- 150 a year.
- Leads helium mixed with oil from a brass inlet block, through a capsule's steel wall, into the pump cylinder.
- Distances run outward from the capsule's axis, along the tube:
  - cylinder: 15 mm seat from 55 to its outside at 73, with a 12 mm passage beyond its floor;
  - capsule wall: 16 mm hole from 73 to 76.2, to be welded gas-tight;
  - inlet block: 16 mm socket from 97.3 to its floor at 103.3, to be brazed, with a 10 mm passage beyond its floor.
- Inside the tube 6 bar; round it, within the capsule, up to 26 bar. Discharge gas must not leak past the cylinder seat.
- Flow: about 1.4 g/s of helium and 2 l/min of oil.

Three joints in line settle this tube: a tight fit, a weld and a braze. S235 takes the weld to the capsule and brazes to the brass block. It is turned from 15.875 mm bar, which already fits the 16 mm hole and socket, so only the inner end needs a new diameter.

That end is turned to 15.04 mm for a 15 mm seat. The 0.04 mm of interference keeps the high-pressure gas in the capsule out of the suction. The turned length runs from 55 to 73.5 mm, so the shoulder stops just clear of the cylinder and the tube's end can reach the seat's floor.

The bore is 12 mm, the same as the cylinder's passage, so there is no step where the flow enters the cylinder. At the inlet block it widens from 10 mm, which costs less than 0.01 bar. The wall is 1.9 mm, and 1.5 mm at the turned end. Overall length is 48.3 mm, floor to floor. Both ends have 0.5 mm chamfers outside, to start them in their seats.

CAD program (FreeCAD, mm):

```python
"""Suction tube."""

import FreeCAD as App
import Part
from FreeCAD import Vector

PRESS = 0.04
CAPSULE_XY = (0, 100)
SHELL_BORE = 146
SUCTION_D = 15.875
SUCTION_BORE = 12
SUCTION_SEAT = 15
SUCTION_FROM = 55
BLOCK_Y = -10
BLOCK_W = 25.4
BLOCK_LAP = 6


def boss(d, z0, z1):
    return Part.makeCylinder(d / 2, z1 - z0, Vector(0, 0, z0))


def rims(piece, *which):
    """The round edges about z, each named by its diameter and height."""
    return [e for e in piece.Edges if isinstance(e.Curve, Part.Circle)
            and any(abs(2 * e.Curve.Radius - d) < 0.005 and (e.Curve.Center - Vector(0, 0, z)).Length < 0.005 for d, z in which)]


end = CAPSULE_XY[1] - BLOCK_Y - BLOCK_W / 2 + BLOCK_LAP
shoulder = SHELL_BORE / 2 + 0.5

tube = boss(SUCTION_D, shoulder, end)
tube = tube.fuse(boss(SUCTION_SEAT + PRESS, SUCTION_FROM, shoulder))  # pressed into the cylinder
tube = tube.cut(boss(SUCTION_BORE, SUCTION_FROM - 1, end + 1)).removeSplitter()
tube = tube.makeChamfer(0.5, rims(tube, (SUCTION_SEAT + PRESS, SUCTION_FROM), (SUCTION_D, end)))

result = tube
Part.show(result)
```
